Under each corner of a robot's welded stand, a leg carries the deck down to a floor pad. We need the upright plate that closes the leg's outer side. x runs outward from the stand's middle, z up from the floor.

- Below: a pad with its top at z = 20, from x = 200 to 440.
- Above: the deck's underside at z = 273. The part must support its overhanging edge from x = 100 to 355.
- Behind: two upright webs, 10 mm thick, centred on x = 226 and 345, from pad to deck.
- An anchor washer of 56 mm stands on the pad, centred at x = 397; keep clear of it.
- Load through the corner: 30 kN, up or down, from two screws in the deck at x = 292.
- Two corners are mirror images of the other two.
- Indoors, oil mist. 600 pieces a year.

The deck's edge starts at x = 100, but the pad only at 200, so the plate has to lead load outward as it goes down. I give it a full-width top from 100 to 355 and a foot from 215 to 355. A slanted edge joins them, from z = 160 at the inner side to the foot. The foot starts 6 mm inside the first web, which leaves a ledge for its weld.

It is laser cut from 10 mm S235. Being flat and plain on both faces, it can be turned over, so one shape serves left and right corners. If the foot carried the whole 30 kN alone, 140 × 10 mm would see 21 MPa. Between the webs it is free over 109 mm, only 11 times its thickness, so buckling doesn't govern. The outer end at 355 stays 14 mm clear of the washer. Left as cut, the edges would be sharp, and a hand that tightens the anchor can meet them. So the slanted edge and both upright ends are broken by 0.4 mm on both faces, before the plate is welded in. The top and the foot's underside are welded, and stay as cut.

The model, in build123d:

```python
"""Leg plate, drawn lying flat: x is as in the brief, y is the height above the floor, and z the thickness."""

from functools import cache
from build123d import *

DECK_Z = 300
PAD_T = 20
DECK_T = 27
PEDESTAL_WALL = 10
LEG_X = (100, 355)
EDGE_BREAK = 0.4  # on cut edges that a hand meets
AXES = {"x": Vector(1, 0, 0), "y": Vector(0, 1, 0), "z": Vector(0, 0, 1)}


def across(axis, level):
    return {"x": Plane.YZ.offset(level), "y": Plane.XZ.offset(-level), "z": Plane.XY.offset(level)}[axis[-1]]


def outline(points, r=0, inset=0):
    if sum(a[0] * b[1] - a[1] * b[0] for a, b in zip(points, [*points[1:], points[0]])) < 0:
        points = points[::-1]
    with BuildSketch() as sketch:
        Polygon(*points, align=None)
        if r:
            fillet(sketch.vertices(), r)
        if inset:
            offset(amount=-inset)
    return sketch.sketch


def pad(sketch, axis, start, end, taper=0, mode=Mode.ADD):
    return extrude(across(axis, start) * sketch, abs(end - start), AXES[axis[-1]] * (1 if end > start else -1), taper=taper, mode=mode)


LEG_Z = (PAD_T, DECK_Z - DECK_T)


@cache
def make_leg_plate():
    with BuildPart() as leg:
        pad(outline([(215, LEG_Z[0]), (LEG_X[1], LEG_Z[0]), (LEG_X[1], LEG_Z[1]), (LEG_X[0], LEG_Z[1]), (LEG_X[0], 160)]), "z", 0, PEDESTAL_WALL)
        # the slanted edge and the upright ends, on both faces; the welded top and foot stay as cut
        chamfer([edge for face in leg.faces().filter_by(Axis.Z) for edge in face.edges() if LEG_Z[0] + 1 < edge.center().Y < LEG_Z[1] - 1], EDGE_BREAK)
    return leg.part


result = make_leg_plate()
```
